The hub joins a gearbox shaft to a crank made of two 8 mm plates, and passes up to 400 Nm that reverses all day. The plates stand 30 mm apart and have 48 mm bores. Each takes eight M5 screws and, midway between them, eight 5 mm spring pins, all on a 59 mm circle. Counting outward from the crank's inner face, the shaft's shoulder lies at −6 mm and the outer plate ends at 46 mm, where a flat cap must clamp that plate. The shaft end is 35 k6 × 50 with a 2 mm root radius, and its 10 mm wide key stands 3 mm proud. Cranks are fitted on the bench. 360 are needed each year, for indoor use.

Reversing torque would hammer a key that had any play, so the hub grips the shaft by a press fit and the key only backs it up. In R7 the least interference is 0.027 mm. Over the 30 mm thick body, with friction at 0.12 and the keyway taken off, that holds about 380 Nm, ignoring the other holes. So R7 misses the 400 Nm by 20 Nm, and by about 100 Nm if only the 54 mm ring inside those holes presses. I therefore hold the seat to 34.950–34.960 mm, and draw it at 34.955 mm: the interference is then at least 0.042 mm, which holds about 460 Nm even with that ring alone, and at most 0.068 mm, as in R7.

Only the 70 mm body grips. Under the thin spigots the bore opens to 35.2 mm, because they would stretch instead of pressing. The spigots, 47.96 mm, centre the plates. The inner end starts at the shaft's shoulder, with a chamfer that clears its root radius. The outer end stops at 45 mm, so the cap bears on the plate alone.

The pins carry the torque: 400 / 0.0295 / 8 = 1.7 kN each, so the M5 screws only clamp.

I turn it from C45 bar, drill and tap the circle on a mill, broach the keyway and hone the seat.

The model, in CadQuery:

```python
"""Crank hub."""

import cadquery as cq

LEAD_IN = 0.5
SHAFT_D = 35
SHAFT_ROOT_R = 2
KEY = (40, 10, 8)
KEY_HUB = 3.3
CRANK_T = 8
CRANK_GAP = 30
BOSS_D = 70
SPIGOT_D = 48
CRANK_W = CRANK_GAP + 2 * CRANK_T
SPIGOT_PLAY, HUB_START, HUB_END = 0.04, -6, CRANK_W - 1  # the hub starts at the shaft's shoulder and ends inside the outer plate, so the cap bears on the plate alone
HUB_SEAT, HUB_RELIEF = SHAFT_D - 0.045, SHAFT_D + 0.2  # the seat in the thick body, the middle of 34.950-34.960, so that its grip carries the reversing torque; the spigots are free of the shaft
SPRING_PIN = (5, 45)  # one between every two screws: they carry the torque between plates and hub
CRANK_PCD = 59
HUB_SCREWS = 8


def boss_profile(start, end):
    """The outside of the hub: a body between two spigots that locate the crank plates."""
    r, c = (SPIGOT_D - SPIGOT_PLAY) / 2, LEAD_IN
    return ((r - c, start), (r, start + c), (r, CRANK_T), (BOSS_D / 2 - c, CRANK_T), (BOSS_D / 2, CRANK_T + c), (BOSS_D / 2, CRANK_W - CRANK_T - c),
            (BOSS_D / 2 - c, CRANK_W - CRANK_T), (r, CRANK_W - CRANK_T), (r, end - c), (r - c, end))


r, seat, c = HUB_RELIEF / 2, HUB_SEAT / 2, LEAD_IN
hub = (
    cq.Workplane("XZ")
    .polyline([(r, HUB_START + SHAFT_ROOT_R), (r + SHAFT_ROOT_R, HUB_START), *boss_profile(HUB_START, HUB_END), (r + c, HUB_END), (r, HUB_END - c),
               (r, CRANK_W - CRANK_T + 2 * c), (seat, CRANK_W - CRANK_T), (seat, CRANK_T), (r, CRANK_T - 2 * c)])
    .close()
    .revolve(360, (0, 0), (0, 1))
)

base = cq.Workplane("XY", origin=(0, 0, HUB_START))
length = HUB_END - HUB_START
keyway = base.box(SHAFT_D / 2 + KEY_HUB, KEY[1], length, centered=(False, True, False))
screw_holes = base.polarArray(CRANK_PCD / 2, 180 / HUB_SCREWS, 360, HUB_SCREWS).circle(2.5).extrude(length)
pin_holes = base.polarArray(CRANK_PCD / 2, 0, 360, HUB_SCREWS).circle(SPRING_PIN[0] / 2).extrude(length)

result = hub.cut(keyway).cut(screw_holes).cut(pin_holes)
```
